At the tail of a drone's body, one plate closes the hull and carries the pusher motor. Datum: x from the centre line, z from the ground; the plate's rear face is at y 735.

Requirements:
- The motor sits on a separate plate, 3 thick, against the rear face. That plate has clearance holes for M3 at x ±26, z 141 and 156.
- Forward of that plate stand four screw heads, 5.7 across, on a 25 circle about x 0, z 146, and a cable bush with a 12 flange at x 15.5, z 146. The motor must come off from behind.
- Two plywood webs, 3 thick, arrive from ahead at x ±28. Above z 161 they run on to y 734; below it they stop at the plate's front.
- The hull's 1 mm skins are at z 123 and 170 on the centre line at the rear face, and close in toward the sides.
- Thrust 25 N, torque 1.1 N m, a warm motor, rain.
- 120 a year.

The plate has to hold threads, spread the thrust into webs and thin skins and let the motor out backwards.

I cut it from 6 mm 6061 aluminium by laser and tap four M3 holes in it. An M3 × 8 screw through the 3 mm motor plate then has 5 mm of thread, with no loose nuts inside a closed tail. The thick edge also gives the skins a 6 mm wide face to bond to, over a width of 116. The edge is square and the skins slope, so they meet at its rear corner only; ahead of that a wedge opens to about 3 mm above and 2 mm below, and a gap-filling adhesive must fill it.

A 26 mm square window round the motor's axis clears the four screw heads by 1.3 mm. It is widened by a 13 mm circle for the cable bush, which leaves 3.6 mm of metal to the nearest thread.

Two notches from the top edge down to z 161 take the webs, so that the plate finds its place on the webs before bonding. The outline follows the skins, less their thickness. It is tumbled and anodised against the wet.

CAD program (FreeCAD, mm):

```python
"""Firewall. Its window clears the motor's screws and leads, so that the motor comes off from outside, on its plate.
It is drawn flat: x is the brief's x, y is the brief's z, and z runs forward from the middle of the thickness, so that the rear face is at z = -3."""

import math
import FreeCAD as App
import Part
from FreeCAD import Vector

SEAM_X = 205
TIP_X = 1015
# x, lead, trail, parting, crown, belly, above, below, full, washout, reflex
BODY_ROWS = [
    (0, 10, 735, 154, 241, 97, 16, 31, 2.4, 0, 0),
    (20, 22, 735, 154, 240, 98, 13, 25, 2.3, 0, 0),
    (45, 62, 735, 155, 237, 101, 4, 8, 1.9, 0, 0),
    (80, 135, 735, 159, 231, 110, 1.4, 1.4, 1.2, 0, 0),
    (120, 222, 712, 165, 221, 125, 1.3, 1.3, 0.7, 0, 0),
    (160, 298, 684, 170, 210, 138, 1.2, 1.2, 0.3, 0, 0),
    (SEAM_X, 343, 678, 173, 200, 147, 1.1, 1.1, 0, 0, 0),
]
TIP_ROW = (TIP_X, 670, 850, 180, 191, 168, 1.1, 1.1, 0, 9, 6)  # the chord, and the washout and reflex that trim the wing
UP, DOWN = 1, -1
SKIN = 1
PLY = 3
PLAY, PANEL_GAP = 0.2, 0.5  # play in slots, gap round the cable bush's flange
STEEP_LINING = SKIN + 0.04  # where a square edge meets a steep skin, and the wedge between them holds the adhesive
TAIL_WEB_X = 28
FIREWALL_NOTCH_Z = 161
TAIL_Y = BODY_ROWS[0][2]
FIREWALL, FIREWALL_HALF, FIREWALL_WINDOW = 6, 58, 26
PLATE_SCREWS = [(x, z) for x in (-26, 26) for z in (141, 156)]
LEAD_AT = 15.5
BUSH_FLANGE = (12, 1)
PUSHER_Z = 146


def faired(rows, x, first, last):
    """The row at x, on fair curves through the given rows that never overshoot them."""
    rates = [[(v - u) / (b[0] - a[0]) for u, v in zip(a, b)] for a, b in zip(rows, rows[1:])]
    between = [[2 * p * q / (p + q) if p * q > 0 else 0 for p, q in zip(a, b)] for a, b in zip(rates, rates[1:])]
    slopes = [first, *between, last]
    k = min(sum(r[0] <= x for r in rows), len(rows) - 1) - 1
    h = rows[k + 1][0] - rows[k][0]
    t = (x - rows[k][0]) / h
    return [(1 + 2 * t) * (1 - t) ** 2 * a + t * (1 - t) ** 2 * h * p + t * t * (3 - 2 * t) * b + t * t * (t - 1) * h * q
            for a, b, p, q in zip(rows[k], rows[k + 1], slopes[k], slopes[k + 1])]


def row(x):
    """The body is level at its middle and blends into the straight taper of the wing."""
    root = BODY_ROWS[-1]
    taper = [(b - a) / (TIP_X - SEAM_X) for a, b in zip(root, TIP_ROW)]
    if abs(x) >= SEAM_X:
        return [a + s * (abs(x) - SEAM_X) for a, s in zip(root, taper)]
    return faired(BODY_ROWS, abs(x), [1] + [0] * (len(root) - 1), taper)


def aerofoil(w, depth, edge, full=0):
    """Half thickness at w, the root of the share of the chord."""
    def swell(v):
        return v * (1 - v * v) * (1 + full * v * v)
    crest = math.sqrt(2 / (3 * (1 - full) + math.sqrt(9 * (1 - full) ** 2 + 20 * full)))
    return (depth - edge * crest ** 4) * swell(w) / swell(crest) + edge * w ** 4


def rise(washout, reflex, w):
    """How far the section's middle line lies above its leading edge."""
    return washout * w ** 2 + reflex * w ** 8


def outside(x, w, side):
    _, lead, trail, parting, crown, belly, above, below, full, washout, reflex = row(x)
    depth, edge = (crown - parting, above) if side == UP else (parting - belly, below)
    return lead + (trail - lead) * w * w, parting + rise(washout, reflex, w) + side * aerofoil(w, depth, edge, full)


def under(x, w, side, depth):
    """y and z of the surface that lies depth under the outside."""
    y, z = outside(x, w, side)
    wy, wz = (b - a for a, b in zip(outside(x, w - 0.0001, side), outside(x, w + 0.0001, side)))
    xy, xz = ((b - a) / 0.02 for a, b in zip(outside(x - 0.01, w, side), outside(x + 0.01, w, side)))
    ny, nz = side * wz / math.hypot(wy, wz), -side * wy / math.hypot(wy, wz)
    reach = depth * math.hypot(1, xy * ny + xz * nz)
    return y + reach * ny, z + reach * nz


def solve(short, a, b):
    """Where short() stops being true, between a and b."""
    for _ in range(26):
        middle = (a + b) / 2
        a, b = (middle, b) if short(middle) else (a, middle)
    return middle


def station(x, y, side, depth):
    return solve(lambda w: under(x, w, side, depth)[0] < y, 0, 1.1)


def height(x, y, side, depth):
    return under(x, station(x, y, side, depth), side, depth)[1]


def steps(a, b, count):
    return [a + (b - a) * i / count for i in range(count + 1)]


def bulkhead_outline(y, half, thick, depth):
    """The outline of a plate at that place which clears both skins by a bond line."""
    spots = steps(-half, half, 2 * max(round(half / 6), 10))
    edges = []
    for side, least in ((UP, min), (DOWN, max)):
        edges.append([Vector(s, least(height(s, y + t, side, depth) for t in (-thick / 2, thick / 2)), 0)
                      for s in spots])
    curves = []
    for edge in edges:
        curve = Part.BSplineCurve()
        curve.interpolate(edge)
        curves.append(curve.toShape())
    top, bottom = curves
    left = Part.makeLine(edges[0][0], edges[1][0])
    right = Part.makeLine(edges[0][-1], edges[1][-1])
    return Part.Face(Part.Wire([top, right, bottom, left]))


def plate(outline, thick):
    front = outline.extrude(Vector(0, 0, thick / 2))
    rear = outline.extrude(Vector(0, 0, -thick / 2))
    return front.fuse(rear).removeSplitter()


def hole(x, y, radius):
    return Part.makeCylinder(radius, FIREWALL, Vector(x, y, -FIREWALL / 2))


outline = bulkhead_outline(TAIL_Y - FIREWALL / 2, FIREWALL_HALF, FIREWALL, STEEP_LINING)

window = Part.makeBox(FIREWALL_WINDOW, FIREWALL_WINDOW, FIREWALL,
                      Vector(-FIREWALL_WINDOW / 2, PUSHER_Z - FIREWALL_WINDOW / 2, -FIREWALL / 2))
window = window.makeFillet(3, [e for e in window.Edges if e.BoundBox.ZLength > FIREWALL / 2])

cuts = [window, hole(LEAD_AT, PUSHER_Z, BUSH_FLANGE[0] / 2 + PANEL_GAP)]
cuts += [hole(x, z, 3 / 2) for x, z in PLATE_SCREWS]
for s in (-1, 1):
    x = s * (TAIL_WEB_X + (FIREWALL - PLY - PLAY) / 2)
    cuts.append(Part.makeBox(FIREWALL, 20, FIREWALL, Vector(x - FIREWALL / 2, FIREWALL_NOTCH_Z, -FIREWALL / 2)))

result = plate(outline, FIREWALL).cut(cuts)
Part.show(result)
```
